An electric tractor carries its traction battery in a steel-lined well. This part is the floor and the two sides that hold the cells; plates that follow its outline close the two ends later. Needed: 60 a year.

- Cell pack: 581 mm along the vehicle, 1,176 across, lids at 590 and caps at 602 mm height, 1,240 kg. The rim must stand above the caps.
- It rests on two rails along the vehicle, 50 mm wide, centred 250 mm either side of the middle.
- It is lowered between ledges 1,216 mm apart. Lengthwise there is 602 mm between bolt heads, including end plates of 5 mm each.
- A crane lifts it by four hooks, in pairs 360 mm apart along the vehicle, one pair at each side. The hooks are up to 20 mm thick and must enter above the cell lids.
- Lifted mass is about 1,370 kg, and two hooks may carry it all.
- Acid mist and damp.

Floor and sides form a plain channel, so I bend them from one sheet: mild steel, 5 mm thick, laser-cut and painted. The two bends keep the sides' lower edges free of welds, where acid would collect.

The channel is 585 mm long and 1,200 mm wide outside. That leaves 7 mm beside the cells and 8 mm to each ledge on the way down. With its end plates it is 595 mm long, which leaves 7 mm in all between the bolt heads. The sides are 630 mm high, 23 mm above the caps as the pack stands on the 5 mm floor.

The floor is loaded most on the crane, where it spans 585 mm between the end plates under 17.5 kPa. As a plate held at its edges it sees about 120 MPa.

Each side has two 24 mm holes for the hooks, 26 mm below the rim. If two hooks carry everything, each takes 6.7 kN. The 14 mm of sheet above a hole shears over 2 × 14 × 5 mm², so 48 MPa.

The holes do not suit ordinary hooks: these are still in place as the tray passes the ledges, and 20 mm of hook outside a side is 12 mm more than the gap, so it would catch. I therefore ask the designer of the lifting gear for a spreader whose hooks enter from inside. Their straight toes are 16 mm thick, as only 21 mm of each hole lies above the lids, and stand out 5 mm at most, which leaves 3 mm to each ledge. They are locked apart, with their shanks against the sides, so that they cannot slip back in. Without this spreader the tray must not be lifted past the ledges.

The part in OpenSCAD (millimetres):

```openscad
// Battery tray.

$fn = 96;

SIDES = [-1, 1];
BATTERY_X = [1156, 1751];
BATTERY_Y = 600;
BATTERY_H = 630;
BATTERY_WALL = 5;
BATTERY_HALF = (BATTERY_X[1] - BATTERY_X[0]) / 2;

eps = 0.01;

x = BATTERY_HALF - BATTERY_WALL;
y = BATTERY_Y;
inner = 1.25 * BATTERY_WALL;  // bend radius inside the sheet
outer = inner + BATTERY_WALL;

// Upright rectangle with its two bottom corners rounded.
module trough(half, bottom, top, radius) {
    hull() {
        for (side = SIDES)
            translate([side * (half - radius), bottom + radius])
                circle(radius);
        translate([-half, top - 1])
            square([2 * half, 1]);
    }
}

// Bent sheet: the floor and a wall at each end.
module sheet() {
    rotate([90, 0, 90])
        linear_extrude(height = 2 * x, center = true)
            difference() {
                trough(y, 0, BATTERY_H, outer);
                trough(y - BATTERY_WALL, BATTERY_WALL, BATTERY_H + eps, inner);
            }
}

difference() {
    sheet();
    // for the spreader's toes, which enter from inside
    for (side = SIDES)
        translate([side * 180, 0, BATTERY_H - 26])
            rotate([90, 0, 0])
                cylinder(d = 24, h = 2 * y + 2 * eps, center = true);
}
```
